Please design the rear panel and floor of a steel wall box for keys, 4,000 a year. It holds the box to the wall and closes it below.

Datum: middle of the lower edge, at the wall.
- The surrounding band of top and side walls has inside faces 84 mm to each side and 168 mm up. It reaches 35.5 mm from the wall and is joined to your part all round.
- The band's top has a 7.5 mm hole, 44 mm left of the middle and 11.5 mm from the wall. A chain runs through it and must not catch.
- A key rack, 64 x 10 mm, sits flat on the panel, centred, with its lower edge 110 mm up.
- Four No. 8 screws go into the wall.

Loads: 9 N of box, 15 N of keys, and a 100 N pull away from the wall, 25 mm left of the middle and 84.5 mm up. Indoors, painted red. We cannot draw panels, and visible welds cost us dearly.

Panel and floor are one piece of 1 mm DC01, laser cut and given six bends on the brake, so the edge between them needs no weld.

The joint to the band is made by laps that fit inside it. They are 12 mm deep, of which 10 mm is flat, enough for spot welds. They run along the top and both sides of the panel and up both ends of the floor. Each stops short of its corner, so that the bends do not collide.

The top lap would cover part of the chain's hole, which spans 7.75 to 15.25 mm from the wall. A notch 16 mm wide cuts the lap back to 6 mm there and leaves 1.75 mm clear.

Four 4.5 mm holes, 108 x 111 mm apart, take the screws. The 100 N pull acts 25 mm left of their middle, so each left screw takes 100 x (54 + 25) / 108 / 2 = 37 N and each right one 13 N. Red powder goes on after welding and covers the lapped joints from outside.

The model, in OpenSCAD:

```openscad
// Back. Back and floor, with laps that fit inside the shell; z points away from the wall.

$fn = 96;

W = 170;
H = 169;
D = 51;
T = 1;  // sheet
R = 1;  // inside bend radius
RO = R + T;
SKIRT = 15;
SEAM = 0.5;
RIM = SKIRT + SEAM;  // door face to the rim of the case
WALL = D - RIM;
LAP = 12;  // spot welded flanges of the back
LAP_NOTCH = [16, 6];  // notch for the chain
MOUNT_D = 4.5;  // for No. 8 wall screws
MOUNT_PITCH = [108, 111];
STRIKER_X = -44;

side = W / 2 - T;  // outer faces of the laps
top = H - T;
eps = 0.01;

// Points of a quarter arc about c, from angle a0 to a1.
function arc(c, r, a0, a1, n = $fn / 4) =
    [for (i = [0:n]) let (a = a0 + (a1 - a0) * i / n) c + r * [cos(a), sin(a)]];

// Section of a bent sheet, from its outer faces x0 and x1 and the heights of its two flanges.
module bent(x0, x1, h0, h1, t = T, r = R) {
    ro = r + t;
    c0 = [x0 + ro, ro];
    c1 = [x1 - ro, ro];
    polygon(concat(
        [[x0, h0]],
        arc(c0, ro, 180, 270),
        arc(c1, ro, 270, 360),
        [[x1, h1], [x1 - t, h1]],
        arc(c1, r, 360, 270),
        arc(c0, r, 270, 180),
        [[x0 + t, h0]]
    ));
}

module back() {
    rotate([90, 0, 90])
        linear_extrude(2 * (W / 2 - T - RO), center = true)
            bent(0, top, WALL, LAP);
}

// side laps of the back
module back_laps() {
    translate([0, top - RO, 0])
        rotate([90, 0, 0])
            linear_extrude(H - 2 * T - RO - LAP)
                bent(-side, side, LAP, LAP);
}

// side laps of the floor
module floor_laps() {
    translate([0, 0, RO + T])
        linear_extrude(WALL - 2 * RO - T)
            bent(-side, side, LAP, LAP);
}

module notch() {
    translate([STRIKER_X, top - T / 2, LAP])
        cube([LAP_NOTCH[0], T + 2 * eps, 2 * LAP_NOTCH[1]], center = true);
}

module mount_holes() {
    for (x = [-0.5, 0.5] * MOUNT_PITCH[0], y = [-0.5, 0.5] * MOUNT_PITCH[1])
        translate([x, H / 2 + y, -eps])
            cylinder(d = MOUNT_D, h = T + 2 * eps);
}

difference() {
    union() {
        back();
        back_laps();
        floor_laps();
    }
    notch();
    mount_holes();
}
```
